A slightly bent gauge pin can force open the two thin spring tines of a socket contact. This part protects them and guides the pin in.

Datum: the front face of the socket's body z = 0, gauge toward +z; mm.
- The socket offers a seat of 2.5 diameter from z = 0 to 2. The tines run on at 2.4 diameter to z = 12, and their tips are closed in.
- With the 1.57 pin inside, the tines must still move freely.
- The assembly lies in an insulator hole at least 3.7 wide and needs at least 0.25 of side float.
- The insulator's face is at z = 16. For creepage, all metal must stay at least 2.5 behind it.
- It must stay on without solder.
- Needed: 15,000 a year, for use up to 120 °C.

The part is a small sleeve with a closed entry, turned from brass bar and gold flashed; it needs no spring properties.

The outside is 3.1 mm, which leaves 0.3 mm of float in the hole. The bore is 2.47 mm, pressed on the 2.5 mm seat with 0.03 mm of interference. The wall is then 0.3 mm. Over the tines the same bore leaves 0.035 mm at their roots and about 0.1 mm at their tips with the pin in, so a skewed pin can't bend them far.

The end wall starts at z = 12.2, 0.2 mm ahead of the tines. Its 1.7 mm hole passes the 1.57 mm pin and stops anything much larger. A 0.45 mm chamfer widens the mouth to 2.6 mm and catches a pin that is off centre.

At 13.2 mm long, the hood ends 2.8 mm behind the insulator's face. The wide bore is made from one end and the entry from the other.

The model, in build123d:

```python
"""Socket hood. A closed entry over the tines: it centres the pin, and keeps them from being bent out."""

from build123d import *

PLAY = 0.2
NOSE_L = 12
BORE_D = 1.7
HOOD_D, HOOD_BORE, HOOD_L, HOOD_LEAD = 3.1, 2.47, 13.2, 0.45


def turned(*profile):
    """A solid of revolution about z from (radius, z) corners."""
    with BuildPart() as solid:
        with BuildSketch(Plane.XZ):
            Polygon(*profile, align=None)
        revolve(axis=Axis.Z)
    return solid.part


r, bore, entry, deep = HOOD_D / 2, HOOD_BORE / 2, BORE_D / 2, NOSE_L + PLAY

result = turned((bore, 0), (r, 0), (r, HOOD_L), (entry + HOOD_LEAD, HOOD_L), (entry, HOOD_L - HOOD_LEAD), (entry, deep + 0.6 * (bore - entry)), (bore, deep))
```
